A bench fruit tester has a hollow base, closed underneath by this cover. The cover also carries the controller board. Datum: the turntable's axis, x toward the column, millimetres.

- Close the wall's outline: x −49 to 227, 110 wide up to x 95, narrowing to 90 at x 115; corner radii 6 in front, 15 at the waist, 20 behind.
- Fix to M3 threads in the wall at (−44, 0) and (36, ±50), and in the column's foot at (197, ±14).
- Hold four M3 standoffs with 4.2 mm shanks at (42, ±34) and (118, ±34), and two M3 cable clips at (158, ±32).
- Let a key reach two M3 cap screws at (164.3, 8.4) and (164.3, −21.6) with the cover on. They set the index switch and move with it, up to 1.5 either way along x.
- Let air in under a motor at (0, 0) and the board at (80, 0); the base gives off about 13 W.
- Stand on four stick-on feet under 6.5 kg.
- Survive juice and daily wiping. 100 a year.

This is a flat cover with many holes and little load: 6.5 kg is 64 N over four feet. Laser cutting makes outline and holes in one go without tooling, so I use 5052 aluminium sheet and powder-coat it against juice.

Sheet of 3 mm gives an M3 clip screw six threads, so the clips need no nuts. The standoffs are clinched into their 4.2 mm holes, so they need no screws from below.

The five fixing holes are 3.4 mm, clear for M3. The two access holes are 6 mm. A 2.5 mm key is 2.9 mm over its corners, so at the end of the screws' travel it reaches 1.5 + 1.44 = 2.94 mm from the hole's centre, within the radius of 3; a slight lean makes up for the coat. So the setting can be changed without opening the base. The 5.5 mm screw head passes only within 0.25 mm of mid-travel, so the screws are loosened through the holes, not taken out.

For air I cut two groups of six slots, 30 x 3 mm at 7 mm pitch, one under the motor and one under the board. The 4 mm bars between them keep the sheet stiff. The outline follows the wall exactly, so no edge stands out to catch a hand.

The part in build123d (millimetres):

```python
"""Floor plate. The service cover: it comes off with the board on it, which opens the cable notches and leaves the column standing."""

import math
from build123d import *

CLEAR = {2: 2.4, 2.5: 2.9, 3: 3.4, 4: 4.5, 5: 5.5}
column_x = 197
floor_t = 3
base_front, base_rear, front_r, rear_r = -49, 227, 6, 20
wide_half, narrow_half = 55, 45
waist_from, waist_to, waist_r = 95, 115, 15
boss_in = 5
wall_bosses = [(base_front + boss_in, 0, 180), *[(36, s * (wide_half - boss_in), s * 90) for s in (1, -1)], *[(base_rear - boss_in, s * 20, 0) for s in (1, -1)]]
wall_screws = [(x, y) for x, y, _ in wall_bosses]
floor_screws = [(x, y) for x, y in wall_screws if x < column_x]
vent_pitch = 7
vents = 6
vent_w = 3
vent_l = 30
notch_x = 150
foot_screws = [(column_x, s * 14) for s in (1, -1)]
ring_d = 290
lever_pivot = (-8, 8.8)
lever_l = 14.5
roller_rise = 3.3
roller_d = 4.8
lever_pressed = -2.6
roller_u = lever_pivot[0] + lever_l * math.cos(math.radians(lever_pressed)) - roller_rise * math.sin(math.radians(lever_pressed))
roller_reach = lever_pivot[1] + lever_l * math.sin(math.radians(lever_pressed)) + roller_rise * math.cos(math.radians(lever_pressed)) + roller_d / 2
holder_screw_at = (5.5, 15)
index_x = ring_d / 2 + roller_reach
index_y = -roller_u
holder_screws = [(index_x + holder_screw_at[0], index_y + s * holder_screw_at[1]) for s in (1, -1)]
holder_access_d = 6
board_x = 80
standoff_d = 4.2
board_holes = [(a * 38, b * 34) for a in (1, -1) for b in (1, -1)]
standoffs = [(board_x + x, y) for x, y in board_holes]
clip_reach = 8
floor_clips = [(notch_x + clip_reach, s * 32) for s in (1, -1)]


def symmetric(half):
    """An outline about the x axis from its corners (x, y, radius) on the +y side, listed from +x to -x."""
    corners = [*half, *[(x, -y, r) for x, y, r in reversed(half)]]
    with BuildSketch() as plan:
        Polygon(*[(x, y) for x, y, _ in corners], align=None)
        for x, y, r in corners:
            fillet(plan.vertices().sort_by_distance((x, y, 0))[0], r)
    return plan.sketch


def base_plan(inset=0):
    with BuildSketch() as plan:
        add(symmetric([(base_rear, narrow_half, rear_r), (waist_to, narrow_half, waist_r), (waist_from, wide_half, waist_r), (base_front, wide_half, front_r)]))
        if inset:
            offset(amount=-inset)
    return plan.sketch


with BuildPart() as p:
    with BuildSketch():
        add(base_plan())
        with Locations(floor_screws + foot_screws):
            Circle(CLEAR[3] / 2, mode=Mode.SUBTRACT)
        with Locations(standoffs):
            Circle(standoff_d / 2, mode=Mode.SUBTRACT)
        with Locations(floor_clips):
            Circle(3 / 2, mode=Mode.SUBTRACT)
        # A key reaches the screws that set the index switch
        with Locations(holder_screws):
            Circle(holder_access_d / 2, mode=Mode.SUBTRACT)
        # Air inlets under the tray motor and the drivers
        with Locations((0, 0), (board_x, 0)), GridLocations(vent_pitch, 0, vents, 1):
            SlotOverall(vent_l, vent_w, rotation=90, mode=Mode.SUBTRACT)
    extrude(amount=floor_t)

result = p.part
```
